One part has to hold the three axes of a small servo's gear train in line. Datum: the top of the case that it drops into; X along the case, Z up.

The case's seat is 21.8 × 10.5 mm with 1.25 mm corners. Below it lies a bay of 21.5 × 10.4 mm, where mid-wall ledges, 4.8 mm wide and 0.65 mm proud, carry the part at Z -2.9, and the cover presses on its corners at Z -2.1. Screws of 1.2 mm pass at (±10.35, ±4.7).

- X -5.7: potentiometer, 8 mm across, 6.8 mm over flats facing ±X, 3.8 mm long, front at Z -2.2. Three 0.5 mm legs, 2 mm apart, point down at X -3.1. A push on the output shaft arrives at its back.
- X 0.3: steel pin, 1 mm, foot at Z -4.6, tip in a blind hole in the cover, about 20 N sideways at this end. A gear of radius 4.63 runs on it from Z -1.9, with a moulding stub up to 0.3 mm proud at radius 1.9.
- X 5.7: motor from below, glued in, front at Z -2.9, 10 mm across, 8 mm over flats facing ±X with 1.6 mm corners, and with a 3.96 × 0.7 mm nose; 1.9 mN m reaction.

Yearly need: 100,000.

This part sets the gear centres, so all three seats come from one mould, in stiff PA6-GF30. The plate is 0.8 mm thick and has 0.04 mm of play a side in the seat.

The potentiometer drops into a cup from above, between ribs that it crushes by 0.05 mm. Its back lands on a 1.0 mm floor, which takes the push from the output, and a window lets the legs through.

The pin sits 2.7 mm deep in a web 2.6 mm wide. Its hole is 0.99 mm, a light press, because a tight one could crack the glass-filled hub.

A 4.0 mm hole centres the motor's nose. A wall 6 mm wide beside one flat stops the can from turning: 1.9 mN m at the flat's 2.4 mm lever is only 0.8 N.

The gear runs on a small boss, 0.2 mm high. Round it a groove 0.25 mm deep clears the gear's stub by 0.15 mm and still leaves 0.55 mm of plate.

The part in CadQuery (millimetres):

```python
"""Gear deck. Carries the three axes, and stands on the pads of the middle case; built at its height there"""

import cadquery as cq

DRAFT = 0.5
EDGE_BREAK = 0.1
CENTRES = 6.0
OUTPUT_X = -5.7
IDLER_X = OUTPUT_X + CENTRES
MOTOR_X = -OUTPUT_X
SPIGOT_PLAY = 0.04  # a side, of the gear deck and the cover's legs in the middle case
LEAD_IN = 0.3
CHANNEL_D = 1.4  # the screws pass in the bay's corners
SEAT_L = 21.8  # milled seat of the gear deck and the cover's legs
SEAT_W = 10.5
SEAT_R = 1.25
DECK_TOP = -2.1
DECK_WALL = 0.8
DECK_UNDER = DECK_TOP - DECK_WALL
THRUST_BOSS = (1.1, 0.2)  # radius and height of the boss under the first gear
GATE_RELIEF = (2.7, 0.25)  # outer radius and depth of the groove round that boss, in which the gear's gate vestige runs
CUP_FLOOR = 1.0  # under the potentiometer
POCKET_PLAY = 0.06  # a side, round the potentiometer and at the motor's flat
WEB_UNDER = -5.5
WEB_W = 2.6  # round the idler pin
FLAT_WALL_W = 6.0  # keeps the motor from turning
WINDOW_L = 1.6  # for the potentiometer's legs
NOSE_HOLE_D = 4.0  # centres the motor
PIN_PRESS = 0.01  # light, as the glass-filled hub would crack; the pin is captive between two blind holes
SCREW_X = 10.35
SCREW_Y = 4.7
SCREW_PLACES = [(sx * SCREW_X, sy * SCREW_Y) for sx in (-1, 1) for sy in (-1, 1)]
GEAR_1_H = DECK_TOP + THRUST_BOSS[1]
PIN_D = 1.0
PIN_FOOT = -4.6
CRUSH = 0.05
RIB_R = 0.2
CAN_FLATS = 8.0
POT_D = 8.0
POT_FLATS = 6.8
POT_CORNER_R = 1.0
POT_H = 3.8
POT_FACE = -2.2
LEG_X = -3.1
LEG_PITCH = 2.0
LEG_D = 0.5


def level(height, x=0):
    return cq.Workplane("XY", origin=(x, 0, height))


def seat_outline(grown=0):
    """The milled seat in the middle case, grown or shrunk all round."""
    return cq.Sketch().rect(SEAT_L + 2 * grown, SEAT_W + 2 * grown).vertices().fillet(SEAT_R + grown)


def flatted(diameter, flats, corner):
    """A circle with two flats, as the potentiometer has."""
    return cq.Sketch().circle(diameter / 2).rect(flats, 2 * diameter, mode="i").vertices().fillet(corner)


def potentiometer_outline(grown=0):
    return flatted(POT_D + 2 * grown, POT_FLATS + 2 * grown, POT_CORNER_R + grown)


pot_back = POT_FACE - POT_H
motor_flat = MOTOR_X - CAN_FLATS / 2 - POCKET_PLAY
cup_flat = OUTPUT_X + POT_FLATS / 2 + POCKET_PLAY
rib_x, rib_y = POT_FLATS / 2 - CRUSH + RIB_R, POT_D / 2 - CRUSH + RIB_R

deck = level(DECK_UNDER).placeSketch(seat_outline(-SPIGOT_PLAY)).extrude(DECK_WALL)
deck = deck.cut(level(DECK_UNDER).pushPoints(SCREW_PLACES).circle(CHANNEL_D / 2).extrude(DECK_WALL))

# Cup for the potentiometer, web for the idler pin, and the wall at the motor's flat
cup = (
    level(DECK_UNDER, OUTPUT_X)
    .placeSketch(potentiometer_outline(POCKET_PLAY + DECK_WALL))
    .extrude(pot_back - CUP_FLOOR - DECK_UNDER, taper=DRAFT)
)
web = (
    level(DECK_UNDER, (cup_flat + motor_flat) / 2)
    .rect(motor_flat - cup_flat, WEB_W)
    .extrude(WEB_UNDER - DECK_UNDER)
)
flat_wall = (
    level(DECK_UNDER, motor_flat - DECK_WALL / 2)
    .rect(DECK_WALL, FLAT_WALL_W)
    .extrude(WEB_UNDER - DECK_UNDER)
)
deck = deck.union(cup).union(web).union(flat_wall)

# Groove that clears the vestige of the first gear's gate
relief_r, relief_depth = GATE_RELIEF
deck = deck.cut(level(DECK_TOP, IDLER_X).circle(relief_r).circle(THRUST_BOSS[0]).extrude(-relief_depth))

# Window for the potentiometer's legs
window = (
    level(DECK_TOP, LEG_X - WINDOW_L / 2 + LEG_D)
    .rect(WINDOW_L, 2 * (LEG_PITCH + LEG_D))
    .extrude(pot_back - CUP_FLOOR - DECK_TOP)
    .edges("|Z")
    .fillet(LEG_D)
)
deck = deck.cut(window)

# The potentiometer goes in from above, between crush ribs, onto a floor that takes the thrust of the output
pocket = (
    level(pot_back, OUTPUT_X)
    .placeSketch(potentiometer_outline(POCKET_PLAY))
    .extrude(DECK_TOP - pot_back, taper=-DRAFT)
)
side_ribs = (
    level(pot_back, OUTPUT_X)
    .rarray(2 * rib_x, POT_D / 3, 2, 2)
    .circle(RIB_R)
    .extrude(POT_H - 2 * LEAD_IN)
)
end_ribs = (
    level(pot_back, OUTPUT_X)
    .pushPoints([(0, -rib_y), (0, rib_y)])
    .circle(RIB_R)
    .extrude(POT_H - 2 * LEAD_IN)
)
deck = deck.cut(pocket).union(side_ribs).union(end_ribs)

# Seats of the idler pin and the motor's nose
deck = deck.union(level(DECK_TOP, IDLER_X).circle(THRUST_BOSS[0]).extrude(THRUST_BOSS[1]))
deck = (
    deck.copyWorkplane(level(GEAR_1_H, IDLER_X))
    .pushPoints([(0, 0)])
    .cskHole(PIN_D - PIN_PRESS, PIN_D + 2 * EDGE_BREAK, 90, depth=GEAR_1_H - PIN_FOOT)
)
from_below = cq.Plane(origin=(MOTOR_X, 0, DECK_UNDER), xDir=(1, 0, 0), normal=(0, 0, -1))
deck = (
    deck.copyWorkplane(cq.Workplane(from_below))
    .pushPoints([(0, 0)])
    .cskHole(NOSE_HOLE_D, NOSE_HOLE_D + 2 * EDGE_BREAK, 90, depth=DECK_WALL)
)

result = deck
```
